A moulded nylon handwheel needs a metal core to pass the hand's torque to the valve's stem and to take the clamping of its screw. Datum: the core's lower face, z up.

- Stem: brass, 7.92 square with its corners turned to 10. The core sits on its shoulder, 12 in diameter, at 0; the stem ends at 15.7 and must not reach the washer above.
- Washer: 15 in diameter, under an M5 screw.
- Bonnet neck: 19.5 outside with a 15 mouth. It meets the lower face as the valve's closing stop, with up to 3 kN.
- Wheel: its nylon hub is 19 in diameter, from 2 to 14, and is moulded round the core. The mould must shut on metal at both ends.
- Torque 8 N m; the wheel may neither slip round nor slide off.
- 3,000 a year.

The screw's clamping and the stop's load should both pass through metal, because nylon creeps. The core is therefore 16 mm high and stands clear of the plastic at both ends. That is also 0.3 mm more than the stem, so the washer bears on the core.

It is turned from brass bar. A flange at the bottom, 18 mm across and 2 mm thick, overlaps the neck's mouth by a ring of 78 mm², which sees 38 MPa at 3 kN. The mould shuts on this flange and on the plain 13 mm nose at the top.

Between them a knurled band of 14 mm runs from 4 to 12.5. Plastic fills the steps above and below it and holds the wheel endways. At 8 N m the nylon round the band sees 3 MPa in shear.

The 8 mm square is broached through from an 8.2 mm pilot hole. At its corners 0.8 mm of wall remains, the thinnest place.

The model, in FreeCAD:

```python
"""Hub insert."""

import FreeCAD as App
import Part
from FreeCAD import Vector

SQUARE = 8
SQUARE_PILOT_D = 8.2
INSERT_D, INSERT_H, INSERT_FLANGE_D, INSERT_FLANGE_T = 14, 16, 18, 2
INSERT_PLAIN_D, KNURL_Z, KNURL_TOP = 13, 4, 12.5


def insert_blank():
    """The knurled band is keyed in the plastic both ways; the mould shuts on the flange and on the plain nose."""
    flange = Part.makeCylinder(INSERT_FLANGE_D / 2, INSERT_FLANGE_T)
    plain = Part.makeCylinder(INSERT_PLAIN_D / 2, INSERT_H)
    knurl = Part.makeCylinder(INSERT_D / 2, KNURL_TOP - KNURL_Z, Vector(0, 0, KNURL_Z))  # knurled to carry the wheel's torque, drawn plain
    return flange.multiFuse([plain, knurl]).removeSplitter()


square = Part.makeBox(SQUARE, SQUARE, INSERT_H, Vector(-SQUARE / 2, -SQUARE / 2, 0))
# turned so that the cylinder's seam falls in a corner of the square
pilot = Part.makeCylinder(SQUARE_PILOT_D / 2, INSERT_H).rotated(Vector(0, 0, 0), Vector(0, 0, 1), 45)

result = insert_blank().cut(square).cut(pilot)
Part.show(result)
```
